This is the lowest plate of a small racing quadcopter: four arms are clamped on top of it, the battery is strapped beneath it, and the camera stands at its front end. Measured from the plate's centre, with x across and y to the rear, M3 screws enter from below at (±15.25, ±15.25) and (±26.2, ±34.9) mm; each 12 mm wide arm runs outward from the centre through the outer screw. A 20 mm strap lies across the plate's top at y = 0 and goes down round a 35 mm wide pack, which presses on a rubber cushion 36 mm across and 38 mm long. The camera's two tabs need slots 2 by 8 mm at (±15.4, −36.9). A hard landing bends the frame across its middle and can pull this plate lengthwise with 920 N. Mass counts, the craft flies outdoors, and 300 are needed a year.

The plate is flat and its openings go straight through, so I rout it from 1.2 mm 7075-T6 sheet and anodise it; 300 a year pays for no press tool. The strap slots are 3.3 by 28 mm and 47.2 mm apart, which lets the strap pass outside the pack. The waist is 58.2 mm wide and leaves 3.85 mm of metal outside each slot. Between and beside the slots 51.6 mm of width remains, so 920 N gives only 15 MPa.

Rounded ears of 6 mm radius support the arms at the outer screws. Two windows take out metal between the arms. Their sides follow the arms' edges, so the arms stay supported, and the 38 mm between the windows stays solid for the cushion. The camera slots have relieved corners, so square tabs seat fully. The tongue also has a window of 14.8 by 8.4 mm. The screw holes are 3.2 mm, with a 0.3 mm chamfer underneath where the screws enter.

The part in FreeCAD (millimetres):

```python
"""Bottom plate. Lies under the arms; carries the battery strap and, on its tongue, the camera."""

import FreeCAD as App
import Part
from FreeCAD import Vector
from math import acos, atan2, cos, hypot, pi, sin, sqrt

MOTOR_X, MOTOR_Y = 72, 96
ARM_ANGLE = atan2(MOTOR_Y, MOTOR_X)
CORNERS = [(-1, 1), (-1, -1), (1, -1), (1, 1)]  # rear right, front right, front left, rear left, as the pilot flies it
STACK = 30.5  # standard M3 flight-controller pattern
STACK_X = STACK_Y = STACK / 2
BOLT_RADIUS = 43.6  # outer arm screws, on the arms' centre lines
BOLT_X, BOLT_Y = BOLT_RADIUS * cos(ARM_ANGLE), BOLT_RADIUS * sin(ARM_ANGLE)
SCREW_HOLE = 3.2  # ISO 273 fine, so that the arms keep their angle
LEAD_IN = 0.3
PLATE_T = 1.2
ARM_W = 12
BLEND_R = 2
WAIST_W = 58.2
REAR_EDGE, FRONT_EDGE = 38.4, -44.8
TONGUE_W = 26.6  # between the centres of its corners
TONGUE_NOTCH_Y = -41.3
REAR_WINDOW, FRONT_WINDOW = 33, -24.7
WINDOW_R = 1.5
WEB_L = 38  # solid middle between the two windows
STRAP_SLOT_L, STRAP_SLOT_W, STRAP_SLOT_X = 28, 3.3, 23.6
CAMERA_WINDOW_W, CAMERA_WINDOW_L, CAMERA_WINDOW_Y, CAMERA_WINDOW_R = 14.8, 8.4, -33.1, 1
TAB_SLOT_W, TAB_SLOT_L, TAB_SLOT_X, TAB_SLOT_Y = 2, 8, 15.4, -36.9  # for the camera's side plates
RELIEF_W, RELIEF_L = 1.6, 3.3


def contour(discs):
    """The face inside lines and arcs that run anticlockwise round discs (x, y, r); a negative r is a hollow."""
    normals = []
    for (x0, y0, r0), (x1, y1, r1) in zip(discs, discs[1:] + discs[:1]):
        lean = (r0 - r1) / hypot(x1 - x0, y1 - y0)
        normals.append(atan2(y1 - y0, x1 - x0) - acos(round(lean) if abs(lean) > 1 - 1e-9 else lean))
    arcs = []
    for k, (x, y, r) in enumerate(discs):
        a, b = normals[k - 1], normals[k]
        sweep = (b - a) % (2 * pi) if r > 0 else -((a - b) % (2 * pi))
        arcs.append([Vector(x + r * cos(t), y + r * sin(t), 0) for t in (a, a + sweep / 2, b)])
    edges = []
    for k, (start, middle, end) in enumerate(arcs):
        previous = arcs[k - 1][2]
        if (start - previous).Length > 1e-6:
            edges.append(Part.LineSegment(previous, start).toShape())
        edges.append(Part.Arc(start, middle, end).toShape())
    return Part.Face(Part.Wire(edges))


def across_y(discs):
    return [(-x, y, r) for x, y, r in reversed(discs)]


def leg(hypotenuse, other):
    return sqrt(hypotenuse**2 - other**2)


def rounded(prism, radius):
    """The prism with its upright edges rounded."""
    return prism.makeFillet(radius, [e for e in prism.Edges if e.BoundBox.ZLength > PLATE_T / 2])


def block(x, y, width, length):
    """A plate-thick box centred on x, y."""
    return Part.makeBox(width, length, PLATE_T, Vector(x - width / 2, y - length / 2, 0))


STACK_HOLES = [(sx * STACK_X, sy * STACK_Y) for sx, sy in CORNERS]
BOLT_HOLES = [(sx * BOLT_X, sy * BOLT_Y) for sx, sy in CORNERS]

ear_r = ARM_W / 2
inset = BOLT_X - WAIST_W / 2
waist_r = (inset**2 + BOLT_Y**2 - ear_r**2) / (2 * (ear_r + inset))  # touches both ears
rear_y = REAR_EDGE + BLEND_R
right = [
    (TONGUE_W / 2, FRONT_EDGE + BLEND_R, BLEND_R),
    (BOLT_X - leg(ear_r + BLEND_R, TONGUE_NOTCH_Y + BOLT_Y), TONGUE_NOTCH_Y, -BLEND_R),
    (BOLT_X, -BOLT_Y, ear_r),
    (WAIST_W / 2 + waist_r, 0, -waist_r),
    (BOLT_X, BOLT_Y, ear_r),
    (BOLT_X - leg(ear_r + BLEND_R, rear_y - BOLT_Y), rear_y, -BLEND_R),
]
apex = ear_r / cos(ARM_ANGLE)  # the windows' sides follow the arms
up = Vector(0, 0, PLATE_T)
plate = contour(right + across_y(right)).extrude(up)

windows = []
for edge, way in ((REAR_WINDOW, 1), (FRONT_WINDOW, -1)):
    near, far = [(y - apex) * MOTOR_X / MOTOR_Y for y in (WEB_L / 2, abs(edge))]
    points = [
        Vector(-way * near, way * WEB_L / 2, 0),
        Vector(way * near, way * WEB_L / 2, 0),
        Vector(way * far, edge, 0),
        Vector(-way * far, edge, 0),
    ]
    prism = Part.Face(Part.makePolygon(points + points[:1])).extrude(up)
    windows.append(rounded(prism, WINDOW_R))
for x in (-STRAP_SLOT_X, STRAP_SLOT_X):
    windows.append(rounded(block(x, 0, STRAP_SLOT_W, STRAP_SLOT_L), WINDOW_R))
windows.append(rounded(block(0, CAMERA_WINDOW_Y, CAMERA_WINDOW_W, CAMERA_WINDOW_L), CAMERA_WINDOW_R))
for x in (-TAB_SLOT_X, TAB_SLOT_X):
    windows.append(block(x, TAB_SLOT_Y, TAB_SLOT_W, TAB_SLOT_L - RELIEF_W))
    for side in (-1, 1):
        y = TAB_SLOT_Y + side * (TAB_SLOT_L - RELIEF_W) / 2
        reach = (RELIEF_L - RELIEF_W) / 2
        windows.append(contour([(x - reach, y, RELIEF_W / 2), (x + reach, y, RELIEF_W / 2)]).extrude(up))
for window in windows:
    plate = plate.cut(window)

for x, y in STACK_HOLES + BOLT_HOLES:
    plate = plate.cut(Part.makeCylinder(SCREW_HOLE / 2, PLATE_T, Vector(x, y, 0)))
plate = plate.removeSplitter()

# The mouths of the screw holes are the only full circles on the underside
mouths = [e for e in plate.Edges if isinstance(e.Curve, Part.Circle) and e.isClosed() and abs(e.CenterOfMass.z) < 1e-4]
plate = plate.makeChamfer(LEAD_IN, mouths)

result = plate
Part.show(result)
```
